This is the fixed axle of a robot's hub motor: the wheel turns round it, and the stator sits on it. 240 a year.

Positions run along the axis from the wheel's middle, outward positive.

- Suspension arm: grips from -61 to -31 in a 16 mm bed; its clamp plate bears 6.5 mm from the axis and must stop the axle turning.
- Bearings, with turning outer rings: 17 mm bore from -28 to -18; 15 mm bore from 17 to 26. The screws that close the hub must not load the outer one endways.
- Stator carrier: 20 mm bore, from -10 to 12, with a 6 x 6 x 14 key centred at 2.
- Cable: 6 mm jacket through a grommet for an 8 mm hole at the inner end. Most wires leave sideways at -13.5; one 1.2 mm line goes on to a sensor at the outer end.
- Loads: 450 N at the wheel's middle, 12 Nm from the stator.

Wheel load, motor reaction and wiring all go through one shaft, so it is a stepped, hollow one, turned from C45.

A 22 mm collar between -18 and -10 stops the inner bearing on one face and the stator carrier on the other. The carrier's seat is 0.05 mm oversize for a press fit. The bearing seats are 0.01 mm under, since a ring that stands still under its load may slide on. The outer shoulder ends 0.2 mm short of its bearing, so closing the hub doesn't press on the balls endways. An inward push on the wheel takes up that gap, and then bears on this shoulder through the outer bearing.

An 8 mm bore from the inner end takes the grommet and meets a 6 mm side hole in the collar. Beyond that only a 4 mm bore goes on, which leaves more steel under the keyseat.

Bending is worst at the arm's edge: 450 N x 31.1 mm = 14 Nm. The bored section with its flat has 333 mm³, so the bending stress is 42 MPa. The 12 Nm twists the same section: counted as only a 13 mm tube, with 370 mm³, it takes 32 MPa in shear. Together that is an equivalent stress of 70 MPa, and C45 yields above 300. The flat lets the clamp hold the 12 Nm by shape.

The model, in build123d:

```python
"""Axle."""

from build123d import *

STATOR_Z = (-8, 12)
INNER_BEARING, INNER_BEARING_Z = (17, 22.8, 35, 10), -28  # 6003: bore, inner ring, outside, width
OUTER_BEARING, OUTER_BEARING_Z = (15, 20.4, 32, 9), 17  # 6002
AXLE_D, AXLE_FLAT, AXLE_END, AXLE_SHOULDER, AXLE_COLLAR, AXLE_SEAT = 16, 6.5, -61, -31.1, 22, 20
AXLE_BORE, AXLE_LEAD_BORE, LEAD_HOLE, LEAD_Z = 8, 4, 6, -13.5
KEY, KEY_Z, KEYSEAT = (6, 6, 14), 2, 3.5  # DIN 6885 key for a 20 mm shaft
CARRIER_LIP = (60, 2)
LEAD_IN = 0.5
PRESS, JOURNAL_PLAY, CARRIER_PRESS = 0.02, 0.01, 0.05  # P9 keyseat; g6 journals, on which the inner rings slide; the axle in its carrier
BEARING_FLOAT = 0.2
HIGH = (Align.CENTER, Align.CENTER, Align.MAX)
X, Y, Z = Vector(1, 0, 0), Vector(0, 1, 0), Vector(0, 0, 1)


def holes(places, d, on=Plane.XY, depth=None):
    """Holes of one size on a plane: through, or so deep below it."""
    with Locations(on), Locations(*places):
        if depth:
            Cylinder(d / 2, depth, align=HIGH, mode=Mode.SUBTRACT)
        else:
            Hole(d / 2)


def mouths(places, d, on, size=LEAD_IN):
    """Lead-in chamfers on bores."""
    with Locations(on), Locations(*places):
        Cone(d / 2, d / 2 + size, size, align=HIGH, mode=Mode.SUBTRACT)


def level(z, way=1):
    """A level plane at height z that looks up or down; x and y keep their names if it looks up."""
    return Plane((0, 0, z), x_dir=X, z_dir=Z * way)


def turned(outline):
    """The solid that an outline of radii and heights sweeps about Z."""
    with BuildPart() as solid:
        with BuildSketch(Plane.XZ):
            Polygon(*outline, align=None)
        revolve(axis=Axis.Z)
    return solid.part


INNER_SHOULDER = INNER_BEARING_Z + INNER_BEARING[3]
AXLE_TIP = OUTER_BEARING_Z + OUTER_BEARING[3]
AXLE_STEPS = [(AXLE_D, AXLE_END, AXLE_SHOULDER), (INNER_BEARING[0] - JOURNAL_PLAY, AXLE_SHOULDER, INNER_SHOULDER), (AXLE_COLLAR, INNER_SHOULDER, STATOR_Z[0] - CARRIER_LIP[1]),
              (AXLE_SEAT + CARRIER_PRESS, STATOR_Z[0] - CARRIER_LIP[1], OUTER_BEARING_Z - BEARING_FLOAT), (OUTER_BEARING[0] - JOURNAL_PLAY, OUTER_BEARING_Z - BEARING_FLOAT, AXLE_TIP)]  # diameter, from, to
AXLE_OUTLINE = [point for d, z0, z1 in AXLE_STEPS[:2] for point in ((d / 2 - 0.3, z0), (d / 2, z0 + 0.3), (d / 2, z1))] + [(AXLE_COLLAR / 2, z) for z in AXLE_STEPS[2][1:]] + [
    point for d, z0, z1 in AXLE_STEPS[3:] for point in ((d / 2, z0), (d / 2, z1 - LEAD_IN), (d / 2 - LEAD_IN, z1))]
AXLE_BORE_L = LEAD_Z + LEAD_HOLE / 2 + 1 - AXLE_END

with BuildPart() as axle:
    add(turned([(0, AXLE_END), *AXLE_OUTLINE, (0, AXLE_TIP)]))
    holes([(0, 0)], AXLE_BORE, level(AXLE_END, -1), AXLE_BORE_L)
    mouths([(0, 0)], AXLE_BORE, level(AXLE_END, -1))
    holes([(0, 0)], AXLE_LEAD_BORE)
    with Locations((0, AXLE_FLAT, AXLE_SHOULDER)):
        Box(AXLE_D, 5, 40, align=(Align.CENTER, Align.MIN, Align.MAX), mode=Mode.SUBTRACT)  # flat for the clamp
    holes([(0, 0)], LEAD_HOLE, Plane((0, AXLE_COLLAR / 2, LEAD_Z), z_dir=Y), AXLE_COLLAR / 2)
    with BuildSketch(Plane((0, AXLE_SEAT / 2 - KEYSEAT, KEY_Z), x_dir=Z, z_dir=Y)):
        SlotOverall(KEY[2], KEY[0] - PRESS)
    extrude(amount=KEY[1], mode=Mode.SUBTRACT)

result = axle.part
```
